- Keeps a toy car's wheels from sliding sideways, by filling the gap between a fixed side plate and the wheel's turning boss.
- Measured along the axle from the plate's outer face, the boss ends at 6.4 mm on the two front wheels and at 3.4 mm on the two rear wheels.
- About 0.4 mm of free play must remain at every wheel.
- The axle is a smooth 2 mm steel rod, and the boss is 4.5 mm across.
- The side force is light: the whole car weighs 1.3 N. Speed is up to 720 rpm, dry and indoors.
- A child slips it on by hand, so a mix-up between front and rear should be impossible.
- 10,000 cars a year. The car's frame is cut from 3 mm MDF board. A batch of it measures 2.8 to 3.2 mm, and the frame is drawn to suit each batch: the gap is always two boards plus 0.4 mm at a front wheel, and one board plus 0.4 mm at a rear wheel. The sizes above are for 3 mm.

The two gaps differ by exactly 3 mm, the thickness of the frame's board, and the offcuts of that board are free. One ring therefore serves everywhere: two at each front wheel, one at each rear wheel. That leaves 6.4 − 6 = 0.4 mm and 3.4 − 3 = 0.4 mm of play. The play stays the same from batch to batch, but only if the rings are cut from the same batch as their frame: two 3.2 mm rings take 6.4 mm, and a frame of 2.8 mm board has only 6.0 mm for them. Six identical rings a car can't be swapped, though the child must count them, and they cost only cutting time on the laser.

The hole is 2.2 mm, so the ring slips over the 2 mm axle and stays loose. The outside is 6.5 mm. Even when the ring sits 0.1 mm off centre, it covers the whole 4.5 mm boss, and it has 2.15 mm of wood around the hole. With so little side force, MDF can rub dry on the boss and the plate.

The part in FreeCAD (millimetres):

```python
"""Spacer ring. Slips on the axle and lies loose between a side plate and the hub's boss."""

import FreeCAD as App
import Part
from FreeCAD import Vector

SHEET = 3  # as measured on each batch of board, 2.8 to 3.2: the gaps at the wheels follow it, and the play stays 0.4
AXLE_HOLE = 2.2  # in the plates and the rings
RING_D = 6.5

ring = Part.makeCylinder(RING_D / 2, SHEET)
ring = ring.cut(Part.makeCylinder(AXLE_HOLE / 2, SHEET + 2, Vector(0, 0, -1)))

result = ring
Part.show(result)
```
